- The part carries a cam's motion through the wall of an oil valve and lifts a poppet by 2 mm.
- Heights count upward from the valve body's lower face, with the valve open.
- Cam: its high face is at −7.1 mm. It slides sideways under the part and drops 2.5 mm, down a ramp 8 mm long, to shut.
- Poppet: a 2.97 mm hole, 4.2 mm deep, with its floor at 49.9 mm. The joint must stay tight.
- Guide bush: 3.07 mm bore, from 0 to 3.5 mm. Above it sit an O-ring for a 3 mm shaft and a 3.1 mm passage.
- A coil spring, 3.9 mm inside, bears on the bush's lower end. Its other end must be held at −4.5 mm. It pushes with 4 to 6 N toward shut.
- Lifting force: at most 52 N.
- Assembled from below, through the O-ring. 100 a year.

The cam face and the poppet's hole fix the length at 57 mm. The diameter is 3 mm, a running fit in the bush and a press fit of 0.03 mm in the poppet.

Because the cam slides across the foot, the foot is crowned to a 4 mm radius, so no edge digs into the track. A groove, 2.3 mm in diameter and 0.7 mm wide, takes an E-clip that holds the spring 2.6 mm above the foot. Its core carries 52 N at 13 MPa. The cam's ramp also pushes the foot sideways, with 52 × 2.5 / 8 = 16 N. The line of the whole force crosses the axis at the crown's centre, 2.1 mm above the groove's lower edge, so it bends the core there with 34 N mm, or another 29 MPa. Both together stay far below the 240 MPa or so at which 303 yields.

The top 0.8 mm tapers at 20 degrees, which opens the O-ring without cutting it and starts the stem in the poppet.

The stem is turned from 303 stainless, which machines freely and resists rust where it leaves the oil. It is then ground centreless, because the O-ring slides on its surface.

CAD program (FreeCAD, mm):

```python
"""Valve stem. z counts up from its foot, which stands at -7.1 mm in the brief."""

import math
import FreeCAD as App
import Part
from FreeCAD import Vector

SEAL_SLOPE = math.tan(math.radians(20))  # of every edge that a seal is pushed over
STEM_D = 3
STEM_L = 57
STEM_CROWN_R = 4
CLIP_GROOVE = (2.3, 1.9, 2.6)


def steps(*runs):
    """Diameters (d, z0, z1), one after the other."""
    return [(d / 2, z) for d, z0, z1 in runs for z in (z0, z1)]


STEM_CROWN = STEM_CROWN_R - math.sqrt(STEM_CROWN_R**2 - (STEM_D / 2) ** 2)
VALVE_STEM = [
    *steps((STEM_D, STEM_CROWN, CLIP_GROOVE[1]), CLIP_GROOVE, (STEM_D, CLIP_GROOVE[2], STEM_L - 0.8)),
    (STEM_D / 2 - 0.8 * SEAL_SLOPE, STEM_L),
    (0, STEM_L),
    (0, 0),
]

# the crown that rides on the cam
half_angle = math.asin(STEM_D / 2 / STEM_CROWN_R) / 2
crown = Part.Arc(
    Vector(0, 0, 0),
    Vector(STEM_CROWN_R * math.sin(half_angle), 0, STEM_CROWN_R * (1 - math.cos(half_angle))),
    Vector(STEM_D / 2, 0, STEM_CROWN),
).toShape()

outline = Part.makePolygon([Vector(r, 0, z) for r, z in VALVE_STEM])
half_section = Part.Face(Part.Wire([crown] + outline.Edges))
stem = half_section.revolve(Vector(0, 0, 0), Vector(0, 0, 1), 360)

result = stem
Part.show(result)
```
